An electromagnet core must pull a spinning shaft sideways with at least 170 N, three times the rotor's weight, along +X, −X, +Y or −Y when the shaft is centred. It sits in a column of 90 mm bore between rings of 82 mm bore that stand 20 mm apart; the shaft's steel target is 39.2 mm across and may move 0.2 mm before it lands. Eight coils of 100 turns, 11 mm long and 4.5 thick, take peaks of 4.2 A; each direction uses one north and one south coil in series, and coils on either side of a diagonal are alike. A 4.5 mm cable passes at 90° on 35.5 mm radius, and an M3 thread in the column wall at 45° can stop rotation. Make 400 a year.

Current changes fast in these coils, so the core is a bonded stack of laser-cut electrical steel, 20 mm high. Its bore is 40 mm, a gap of 0.4 mm and twice the landing play.

Eight straight poles, 8 mm wide, stand 22.5° to either side of the axes. Two coils give 840 ampere-turns over two gaps, so B = 4π × 10⁻⁷ × 840 / 0.0008 = 1.3 T. On two faces of 160 mm² that pulls about 205 N along the axis.

The yoke is nearly 6.5 mm thick and carries about 1.6 T; its 77 mm inside leaves the cable room. A notch for the set screw, 3.5 mm wide and 1.3 deep, lies at 45°, between like poles, where little flux crosses. The outside is 89.96 mm, for a close slide into the column. The program draws the core finished, with `stock` at 0; the laminations are cut with grinding stock on bore and outside, and the bonded stack is ground to these sizes.

CAD program (FreeCAD, mm):

```python
"""Upper core."""

import FreeCAD as App
import Part
from FreeCAD import Vector

CORE_R = 45
YOKE_R = 38.5
POLE_R = 20
CORE_PLAY = 0.02
KEY_ANGLE = 45
KEY_W = 3.5
KEY_DEPTH = 1.3
UPPER_H = 20
COILS = (25, 8, 22.5)
MAGNET_POLE = (8, 4.5)

ORIGIN = Vector(0, 0, 0)
Z_AXIS = Vector(0, 0, 1)


def core_disc(stock, height):
    disc = Part.makeCylinder(CORE_R - CORE_PLAY + stock, height)
    key = Part.makeBox(2 * KEY_DEPTH, KEY_W, height,
                       Vector(CORE_R - KEY_DEPTH, -KEY_W / 2, 0))
    return disc.cut(key).rotated(ORIGIN, Z_AXIS, KEY_ANGLE)


stock = 0
height = UPPER_H
pole = MAGNET_POLE
count, start_angle = COILS[1:]

# The seam of the yoke bore lies inside the first pole
yoke_bore = Part.makeCylinder(YOKE_R, height).rotated(ORIGIN, Z_AXIS, start_angle)
core = core_disc(stock, height).cut(yoke_bore)

# Poles reach 1 mm into the yoke and 1 mm into the centre bore
bar = Part.makeBox(YOKE_R - POLE_R + 2, pole[0], height,
                   Vector(POLE_R - 1, -pole[0] / 2, 0))
poles = [bar.rotated(ORIGIN, Z_AXIS, start_angle + i * 360 / count)
         for i in range(count)]
core = core.fuse(poles)
core = core.cut(Part.makeCylinder(POLE_R - stock, height))

result = core.removeSplitter()
Part.show(result)
```
